Filter cloth for the long sides of two nested plastic baskets in a pool cleaner. Each basket takes two panels, so that is four a machine and 80,000 a year.

Datum is the middle of a basket's side. The frame there is flat for 148 mm of width, then curves away at the corners. Its windows, each 30.5 x 59 mm with 6 mm bars between, cover a field 140 mm wide and 124 mm high. The panel lies on the inside of the polypropylene frame. Above and below the field at least 5 mm of frame is free.

The inner basket's panels must stop grit of 0.2 mm, the outer one's 0.1 mm. Suction across a blocked panel reaches 3 kPa. Owners hose and brush the cloth, in chlorinated water.

One outline serves both baskets, because their windows match; only the weave differs. I take 180 microns for the inner basket and 90 for the outer, each a little finer than asked.

The cloth is woven polyester, 0.3 mm thick. It keeps its openings when wet, and a hot tool can melt the frame into the weave and lock it. A blocked window pulls with 0.003 x 30.5 x 59 = 5.4 N, which the bars around it share.

The panel is 147 x 132 mm. That laps the window field by 3.5 mm at each side and 4 mm above and below, enough for the hot tool to work on, and stays 0.5 mm short of where the frame starts to curve. The corners have a 3 mm radius, so they don't fray or lift. A flat outline with no holes is cut from the roll in one stroke.

CAD program (build123d, mm):

```python
"""Wide mesh."""

import math
from build123d import *

BASKET_W = 228
BASKET_R = 40
MESH_T = 0.3
MESH_FROM = 34
MESH_TO = 166


def outline(corners, height=0, inset=0, plane=Plane.XY):
    """A face through corners (u, v) or (u, v, radius), drawn in by inset."""
    points = [Vector(c[0], c[1], height) for c in corners]
    turn = math.copysign(1, sum(a.X * b.Y - a.Y * b.X for a, b in zip(points, points[1:] + points[:1])))
    runs = []
    for k, corner in enumerate(corners):
        u, v = (points[k] - points[k - 1]).normalized(), (points[(k + 1) % len(points)] - points[k]).normalized()
        bend = math.atan2(u.cross(v).Z, u.dot(v))
        if abs(bend) < 1e-6:
            continue
        p = points[k] + Vector(-u.Y - v.Y, u.X + v.X) * (turn * inset / (1 + u.dot(v)))
        if len(corner) > 2:
            r = max(corner[2] - inset * math.copysign(1, bend * turn), 0.3)
            reach = r * math.tan(abs(bend) / 2)
            runs.append((p - u * reach, p + (v - u).normalized() * (r / math.cos(bend / 2) - r), p + v * reach))
        else:
            runs.append((p,))
    edges = []
    for run, after in zip(runs, runs[1:] + runs[:1]):
        edges += [Edge.make_three_point_arc(*run)] if len(run) == 3 else []
        edges += [Edge.make_line(run[-1], after[0])] if (run[-1] - after[0]).length > 1e-5 else []
    return plane * Face(Wire(edges))


def rect(width, length, at=(0, 0), radius=None):
    return [(at[0] + i * width / 2, at[1] + j * length / 2, *([radius] if radius else [])) for i, j in ((-1, -1), (1, -1), (1, 1), (-1, 1))]


def mesh_outline(side):
    return rect(side - 2 * BASKET_R - 1, MESH_TO - MESH_FROM, radius=3)


side = BASKET_W

with BuildPart() as panel:
    extrude(outline(mesh_outline(side)), MESH_T)

result = panel.part
```
